- Holds the wound stator and the fixed spindle of a drone's rotor motor. Eight per aircraft, 320,000 a year.
- Datum: the flat face of the motor mount, z = 0, and the rotor's axis.
- Mount: M4 threads at (±19, ±19) and two 4.2 mm locating holes at (±25, 0).
- Stator: 72 mm bore, bonded on from z 20 to z 53.
- Spindle: 25 mm, pressed in from below, with a flange 29 mm across and 2 thick at z 0.
- The lower bearing's inner ring rests on this part at z 34.
- Peak torque 15 N m, thrust 200 N either way.
- Cooling air must enter below the windings and pass up through the motor.
- Hot, with damp and dusty air.

Torque is mild: 15 N m over four screws on a 27 mm radius is about 140 N each. What matters is that stator and spindle share one axis, because the magnets run close outside the stator.

So the carrier is an A380 die casting, with the stator's seat (71.94 mm), the 25 mm spindle bore and the bearing shoulder all turned in one chucking. A ledge at z 20 sets the stator's height.

The shape is a cup with a central hub. Its floor is 4 mm, and the wall behind the stator tapers from about 3 mm to 2 mm, which lets the core draw and leads heat from the coils down to the mount. Two pegs cast on the underside enter the mount's holes, so no loose dowels are needed. A recess under the hub takes the spindle's flange and traps it against the mount. Six 10 mm holes drilled through the skirt at z 11 let the cooling air in below the windings.

The part in build123d (millimetres):

```python
"""Stator carrier. The motor mount's face, the brief's z = 0, lies at z = 50 here."""

from collections import namedtuple
from build123d import *

DRAFT = 1
MOUNT_TOP = 50
MOTOR_SCREWS = [(x, y) for x in (-19, 19) for y in (-19, 19)]
MOTOR_PINS = [(-25, 0), (25, 0)]
STATOR_BORE = 72
STATOR_Z = 70
STATOR_H = 33
SPINDLE_D = 25
BEARING_Z = (84, 118)


def facing(point, normal, x_dir=None):
    """A place at point whose z is normal, and whose x lies nearest to x_dir."""
    z = Vector(normal).normalized()
    return Plane(origin=point, x_dir=None if x_dir is None else Vector(x_dir) - z * Vector(x_dir).dot(z), z_dir=z).location


CUT = Mode.SUBTRACT


def outline(points, radius=0):
    """A polygon with rounded corners; a point's third number is its own radius."""
    if sum(a[0] * b[1] - a[1] * b[0] for a, b in zip(points, [*points[1:], points[0]])) < 0:
        points = points[::-1]
    with BuildSketch() as sketch:
        Polygon(*[p[:2] for p in points], align=None)
        for x, y, r in ((*p, radius)[:3] for p in points):
            if r:
                fillet(sketch.vertices().sort_by_distance((x, y, 0))[0], r)
    return sketch.sketch


def oblong(x0, x1, y0, y1, radius=0):
    return outline([(x0, y0), (x1, y0), (x1, y1), (x0, y1)], radius)


def discs(d, *spots):
    with BuildSketch() as sketch:
        with Locations(*(spots or [(0, 0)])):
            Circle(d / 2)
    return sketch.sketch


def prism(sketch, start, end, draft=0, on=Plane.XY):
    """The sketch extruded from level start to level end of a plane, narrowing by the draft."""
    with BuildPart() as feature:
        extrude(sketch, abs(end - start), taper=draft)
        if end < start:
            mirror(about=Plane.XY, mode=Mode.REPLACE)
    return feature.part.moved(Location(on) * Pos(0, 0, start))


def pad(sketch, start, end, draft=0, on=Plane.XY, mode=Mode.ADD):
    add(prism(sketch, start, end, draft, on), mode=mode)


def pocket(sketch, start, end, draft=0, on=Plane.XY):
    pad(sketch, start, end, draft, on, CUT)


def spun(profile, on=Plane.XY):
    """A profile of (radius, level) revolved about a plane's normal."""
    with BuildPart() as feature:
        revolve(Plane.XZ * outline(profile), Axis.Z)
    return feature.part.moved(Location(on))


def turned(profile, on=Plane.XY, mode=Mode.ADD):
    add(spun(profile, on), mode=mode)


def ring(outside, bore, start, end, on=Plane.XY, mode=Mode.ADD):
    turned([(bore / 2, start), (outside / 2, start), (outside / 2, end), (bore / 2, end)], on, mode)


Bore = namedtuple("Bore", "place d depth tap tap_depth ream sink", defaults=(0, 0, False, 0))


def drill(bores):
    """Each hole starts at its place and runs down that place's z to the drill's tip."""
    tools = []
    for b in bores:
        thread = [(b.tap / 2, 0.5), (b.tap / 2, -b.tap_depth), (b.d / 2, -b.tap_depth)] if b.tap else [(b.d / 2, 0.5)]
        mouth = [(b.sink / 2 + 0.5, 0.5), (b.d / 2, (b.d - b.sink) / 2)] if b.sink else thread
        tools.append(spun([(0, 0.5), *mouth, (b.d / 2, (0 if b.ream else 0.3 * b.d) - b.depth), (0, -b.depth)], b.place))
    add(tools, mode=CUT)


CARRIER_FLOOR, STATOR_TOP = MOUNT_TOP + 4, STATOR_Z + STATOR_H
CARRIER_VENTS = [Bore(Rot(0, 0, 60 * k + 30) * facing((38.5, 0, CARRIER_FLOOR + 7), (1, 0, 0)), 10, 10) for k in range(6)]


def carrier_casting():
    with BuildPart() as carrier:
        turned([(15, MOUNT_TOP), (38.3, MOUNT_TOP), (37.9, STATOR_Z + 0.4), (37, STATOR_Z + 0.4), (36.4, STATOR_TOP), (34, STATOR_TOP), (32.8, CARRIER_FLOOR, 1.5),
                (17, CARRIER_FLOOR, 1.5), (16, BEARING_Z[0] - 2), (14.3, BEARING_Z[0] - 1.5), (14.2, BEARING_Z[0] + 0.4), (11.2, BEARING_Z[0] + 0.4),
                (12.2, MOUNT_TOP + 2), (14.8, MOUNT_TOP + 2)])
        pad(oblong(35, 38.6, -5, 5), MOUNT_TOP, CARRIER_FLOOR, DRAFT)  # land for the gate
        pad(discs(4, *MOTOR_PINS), MOUNT_TOP, MOUNT_TOP - 3, 3)
        pocket(discs(4.8, *MOTOR_SCREWS), MOUNT_TOP, CARRIER_FLOOR + 0.5, 3)
    return carrier.part


with BuildPart() as carrier:
    add(carrier_casting())
    ring(90, STATOR_BORE - 0.06, STATOR_Z, STATOR_TOP, mode=CUT)
    pocket(discs(SPINDLE_D), MOUNT_TOP, STATOR_TOP)
    pocket(discs(32), BEARING_Z[0], STATOR_TOP)
    drill(CARRIER_VENTS)

result = carrier.part
```
